- 400 a year, two in each small walking robot; one pattern must serve left and right.
- Job: to stand beside the gearmotor, carry the frame on it, and lock the front and rear plates in place.
- Datum: the floor directly below the drive shaft; lengths run fore and aft.
- Gearmotor: a 7.2 mm collar round the shaft, 15 mm up, stands 1 mm out of the case. A 4 mm stud at 26.25 mm stands 2 mm out, on one side only.
- Base: its top is 3 mm up. Its slot is 18.2 by 3.2 mm, centred, 3 mm deep, and pinched to 17.7 mm in length.
- Front and rear plates: 3 mm thick, inner faces at ±11.4 mm. They slide down from above. Each has a 3.2 mm notch, open below, that ends 28.5 mm up; its crossbar reaches to 41 mm.
- A battery holder, 54 g with cells, needs a seat 31 mm up, from 15.4 mm behind the datum.
- Loads: about 0.5 N on the collar; up to 34 N down from each notch when the robot's top is pressed.

Even 34 N on an ear 7 mm deep is a small load, so the joints decide the shape. The plate is laser-cut 3 mm MDF, symmetrical fore and aft, and both sides get the stud's hole so that one pattern fits either.

The 7.6 mm shaft hole lets the collar carry the frame with 0.2 mm of play all round. The stud only needs relief, so its hole is 4.6 mm.

The body is 22.8 mm long, and its edges back the front and rear plates up to 41 mm. An ear at each end, from 21.5 to 31 mm up, has a slot 3.2 mm wide and 2.5 mm deep. The crossbar drops in behind the hook, where one nib presses it against the plate's edge with 0.15 mm of squeeze. The ears end 17.6 mm out, which gives the battery holder a 2.2 mm ledge.

Below, an 18 mm chamfered tab enters the base and stops 0.4 mm above the floor.

The model, in CadQuery:

```python
"""Side plate, drawn lying flat: X runs fore and aft from the datum, Y up from the floor, Z through the sheet."""

import cadquery as cq

SHEET = 3
PLAY = 0.2  # of every slot and socket round what enters it
NIB_R, CRUSH = 1, 0.15  # the one nib in each hook stands this far into the crossbar: 0.15 of grip, none with both parts 0.1 off size; glue holds the joint
NIB_BACK = NIB_R - CRUSH
LEAD_IN = 0.4  # chamfer on the tab's lower corners and in each hook's mouth
BOX_DEPTH = 22.4
COLLAR_D = 7.2
STUD_D = 4
MODULE = 0.5
THIRD_PINION_TEETH, OUTPUT_TEETH = 15, 30
PIN_HEIGHT = MODULE * (THIRD_PINION_TEETH + OUTPUT_TEETH) / 2
POCKET_DEPTH = BOX_DEPTH + 2 * PLAY
SHAFT_HEIGHT = 15
BAR_TOP = 41
EAR_LOW, EAR_TOP, EAR_OUT = 21.5, 31, 3.2  # the rear ears are like the front ones
LAP_HEIGHT = 28.5  # where the notches of the cross-laps meet
SIDE_TAB = 18
TAB_CLEAR = 0.4
SHAFT_OPENING = COLLAR_D + 2 * PLAY
STUD_OPENING = STUD_D + 3 * PLAY
BACK = POCKET_DEPTH / 2 + SHEET


def base_tab(length):
    """A tab with a lead-in, under a plate that stands on the base."""
    return (
        cq.Workplane("XY", origin=(0, TAB_CLEAR, 0))
        .box(length, SHEET - TAB_CLEAR, SHEET, centered=(True, False, False))
        .edges("|Z and <Y")
        .chamfer(LEAD_IN)
    )


edge, hook, ear = POCKET_DEPTH / 2, BACK + PLAY, BACK + EAR_OUT
tab = base_tab(SIDE_TAB)
plate = (
    cq.Workplane("XY")
    .polyline([
        (0, SHEET), (edge, SHEET), (edge, EAR_LOW), (ear, EAR_LOW), (ear, EAR_TOP),
        (hook + LEAD_IN, EAR_TOP), (hook, EAR_TOP - LEAD_IN), (hook, LAP_HEIGHT),
        (edge, LAP_HEIGHT), (edge, BAR_TOP), (0, BAR_TOP),
    ])
    .mirrorY()
    .extrude(SHEET)
    .union(tab)
)

# A nib in each hook holds the crossbar against the plate's edge
nibs = (
    cq.Workplane("XY")
    .pushPoints([(x, LAP_HEIGHT + NIB_R) for x in (-BACK - NIB_BACK, BACK + NIB_BACK)])
    .circle(NIB_R)
    .extrude(SHEET)
)
plate = plate.union(nibs)

# Seat for the TT gearbox's 7.2 shaft collar, by which it lifts the frame, and relief for its stud
openings = (
    cq.Workplane("XY")
    .moveTo(0, SHAFT_HEIGHT)
    .circle(SHAFT_OPENING / 2)
    .moveTo(0, SHAFT_HEIGHT + PIN_HEIGHT)
    .circle(STUD_OPENING / 2)
    .extrude(SHEET)
)

result = plate.cut(openings)
```
